Half of a small box on a hospital cart is open for a sanitizer bottle; the other half holds a radio receiver and needs a removable cover. Datum: middle of the box's lower rear edge, x right, z up, y negative toward the front.

- A divider separates the halves. Its top flange, at z 161, runs from x -29 to -11 and has an M3 thread at x -17, y -46.
- The box's right side has its outer face at x 135 and its top at z 160. It has an M3 thread at y -33, z 134.
- The box is 92 mm deep. Its front and rear walls are 1.5 mm thick and also end at z 160. To the left of x -29 the bottle must lift out freely.
- An aerial stands on the cover at x 90, y -46. It has a 1/4-36 bulkhead thread, 6.35 mm across, with a nut below.
- Splashes of sanitizer fall on it; it is wiped daily.
- 20 a year.

One fold is enough. The cover lies on the divider's flange at the left, and on the right a lip turns down outside the box's side wall. Splashes at that end run down outside the box. At the front and rear the sheet alone doesn't keep them out: it ends 0.75 mm inside the box's outer faces and lies 1 mm above the walls, which would let sanitizer run in to the receiver. So I stick a strip of soft closed-cell foam, 3 mm wide and 2 mm thick, under the whole of each of these two edges after painting, flush with the edge; the walls squeeze it to 1 mm. They bear on only its outer 0.75 mm, and the screw holes leave the cover 0.5 mm of play each way, so centre it between front and rear before tightening the screws.

I cut it by laser from 1.5 mm aluminium 5052-H32, fold it and paint it. The top is 90.5 mm deep, just short of the box's 92 mm, so that it doesn't overhang the front. It starts at x -29, flush with the divider, and leaves the bottle's half open.

The lip reaches down 35 mm to z 126, which puts its edge 8 mm below the side screw's centre. The two M3 screws stand at right angles, one down and one sideways, so the cover can neither lift nor slide. Their holes are 4 mm, because the fold lies between them. The aerial's hole is 6.6 mm, and the aerial comes off with the cover.

CAD program (CadQuery, mm):

```python
"""Box lid, without the foam strips stuck under its front and rear edges."""

import cadquery as cq

BOX_W = 270
BOX_H = 160
BOX_D = 92
SHEET_T = 1.5  # aluminium sheet, bent with an inside radius of one thickness
RIVET_IN = 12
DIVIDER_X, LID_GAP, LID_LIP = -29, 1, 35
DIVIDER_SCREW_X = DIVIDER_X + RIVET_IN
LID_Z = BOX_H + LID_GAP
LID_SCREW_Y, LID_SCREW_Z = -33, 134
ANTENNA_X = 90
ANTENNA_HOLE = 6.6
LOOSE = {3: 4, 4: 5.5, 5: 6.5}  # hole for each thread, where a bend lies between the holes

t = SHEET_T
lid = (
    cq.Workplane("XZ", origin=(0, -BOX_D / 2, 0))
    .moveTo(DIVIDER_X, LID_Z + t)
    .lineTo(BOX_W / 2 - t, LID_Z + t)
    .tangentArcPoint((2 * t, -2 * t))
    .lineTo(BOX_W / 2 + t, LID_Z - LID_LIP)
    .lineTo(BOX_W / 2, LID_Z - LID_LIP)
    .lineTo(BOX_W / 2, LID_Z - t)
    .tangentArcPoint((-t, t))
    .lineTo(DIVIDER_X, LID_Z)
    .close()
    .extrude((BOX_D - t) / 2, both=True)
)

top_holes = (
    cq.Workplane("XY", origin=(0, -BOX_D / 2, LID_Z))
    .moveTo(DIVIDER_SCREW_X, 0)
    .circle(LOOSE[3] / 2)
    .moveTo(ANTENNA_X, 0)
    .circle(ANTENNA_HOLE / 2)
    .extrude(t)
)
lip_hole = (
    cq.Workplane("YZ", origin=(BOX_W / 2, LID_SCREW_Y, LID_SCREW_Z))
    .circle(LOOSE[3] / 2)
    .extrude(t)
)

result = lid.cut(top_holes).cut(lip_hole)
```
